To turn a camera head, a servo inside it drives a pinion round a gear that stands still. This part is the still gear. Heights are from the spindle's mounting plate.
- It sits on a 25 mm spindle with a small flat at 57 mm height and a circlip groove at 61 mm.
- Below it, at 37 mm, is the inner ring of a ball bearing, which it must hold down without touching the outer one.
- The head's base plate turns round it from 37 to 40 mm, with a 33 mm hole. Screw heads on that plate reach 42.2 mm.
- The pinion's axis is 48 mm away, its teeth lie from 44 to 53 mm, and the ratio is 1:1. Above them its hub reaches to 37 mm from the spindle's axis.
- Torque is 2 N m at peak, 3.9 N m if the servo stalls.
- Fifty a year; the head is to stay light.

A 1:1 ratio at 48 mm centres means a pitch circle of 48 mm, which I fill with 32 teeth of module 1.5. At stall the teeth see 3.9 / 0.024 = 163 N. Over a 9 mm face that is roughly 33 MPa at the root, so 6061 aluminium is enough. Hard anodising gives the flanks their wear surface. Bore and thread are plugged for it: half of a 0.05 mm layer grows outward, which would shrink the 25.03 mm bore to 24.98 mm, too tight for the spindle.

Below the teeth a 28.5 mm foot reaches down to the bearing. It presses on the inner ring alone and passes the turning plate's hole with 2.2 mm to spare. The teeth start at 44 mm, 1.8 mm above the screw heads.

Above them a 38 mm hub runs up to the circlip at 61 mm. Its 6.5 mm wall holds an M5 set screw that bears on the spindle's flat and stops the gear turning; the circlip keeps it down. Blank and bore are turned first, then the teeth are hobbed.

CAD program (build123d, mm):

```python
"""Pan gear."""

import math
from functools import cache
from build123d import *

SLIM_BEARING = (25, 37, 7)
SLIM_RING = 28.5
HEAD_Z = 34
HEAD_WALL = 3
NECK_TOP = HEAD_Z + HEAD_WALL
PAN_MODULE, PAN_TEETH, PAN_FACE, PAN_GEAR_Z, PAN_HUB, PAN_GEAR_TOP = 1.5, 32, 9, 44, 38, 61
SET_Z = 57
PITCH = {2.5: 0.45, 3: 0.5, 4: 0.7, 5: 0.8, 6: 1, 8: 1.25, 10: 1.5}
TAP_DRILL = {2.5: 2.05, 3: 2.5, 4: 3.3, 5: 4.2, 6: 5, 8: 6.8, 10: 8.5}
UP = (0, 0, 1)
BACK = (0, 1, 0)
STANDING, HANGING = (Align.CENTER, Align.CENTER, Align.MIN), (Align.CENTER, Align.CENTER, Align.MAX)
CUT = Mode.SUBTRACT
BOTH = (-1, 1)


def sin(a):
    return math.sin(math.radians(a))


def cos(a):
    return math.cos(math.radians(a))


def facing(at, way, across=None):
    """A place whose z points the given way."""
    return Plane(origin=at, z_dir=way, x_dir=across).location


def rod(d, z0, z1, at=((0, 0),), mode=Mode.ADD):
    with Locations(*[(x, y, z0) for x, y in at]):
        Cylinder(d / 2, z1 - z0, align=STANDING, mode=mode)


def drilled(at, along, d, depth, **more):
    return {"at": tuple(at), "along": tuple(along), "d": d, "depth": depth, **more}


def tapped(at, along, size, depth):
    return drilled(at, along, TAP_DRILL[size], round(depth + 3 * PITCH[size], 1), tap=size, tap_depth=depth)


def drill(holes):
    """Cuts the listed holes, those of one size at once."""
    sizes = {}
    for hole in holes:
        sizes.setdefault((hole.get("ream", hole["d"]), *[hole.get(k, 0) for k in ("depth", "tap", "tap_depth", "countersink")]), []).append(facing(hole["at"], -Vector(hole["along"])))
    for (d, depth, tap, tap_depth, sink), places in sizes.items():
        with Locations(*places):
            Cylinder(d / 2, depth, align=HANGING, mode=CUT)
            if tap:
                Cylinder(tap / 2, tap_depth, align=HANGING, mode=CUT)
            if sink:
                Cone(0, sink / 2, sink / 2, align=HANGING, mode=CUT)


def teeth(module, count, backlash, z0, z1):
    """Involute spur teeth of 20 degrees, one of them on +x."""
    pitch_r = module * count / 2
    base, root, tip = pitch_r * cos(20), pitch_r - 1.25 * module, pitch_r + module
    involute = lambda r: math.sqrt(max(r * r / base**2 - 1, 0)) - math.acos(min(base / r, 1))
    half = lambda r: math.degrees((math.pi * module / 2 - backlash) / (2 * pitch_r) + involute(pitch_r) - involute(r))
    spot = lambda k, r, side: (r * cos(360 * k / count + side * half(r)), r * sin(360 * k / count + side * half(r)), z0)
    edges = []
    for k in range(count):
        edges += [Edge.make_three_point_arc(*[spot(k, r, side) for r in (root, pitch_r, tip)]) for side in BOTH]
        edges += [Edge.make_line(spot(k, tip, -1), spot(k, tip, 1)), Edge.make_line(spot(k, root, 1), spot(k + 1, root, -1))]
    extrude(Face(Wire(edges)), z1 - z0, dir=UP)


SPINDLE_FIT = SLIM_BEARING[0]
PAN_BACKLASH, PAN_BORE = 0.1, SPINDLE_FIT + 0.03
PAN_GEAR_HOLES = [tapped((0, -PAN_HUB / 2, SET_Z), BACK, 5, 8.5)]


@cache
def make_pan_gear():
    with BuildPart() as gear:
        teeth(PAN_MODULE, PAN_TEETH, PAN_BACKLASH, PAN_GEAR_Z, PAN_GEAR_Z + PAN_FACE)
        rod(SLIM_RING, NECK_TOP, PAN_GEAR_Z)
        rod(PAN_HUB, PAN_GEAR_Z + PAN_FACE, PAN_GEAR_TOP)
        rod(PAN_BORE, NECK_TOP, PAN_GEAR_TOP, mode=CUT)
        drill(PAN_GEAR_HOLES)
    return gear.part


result = make_pan_gear()
```
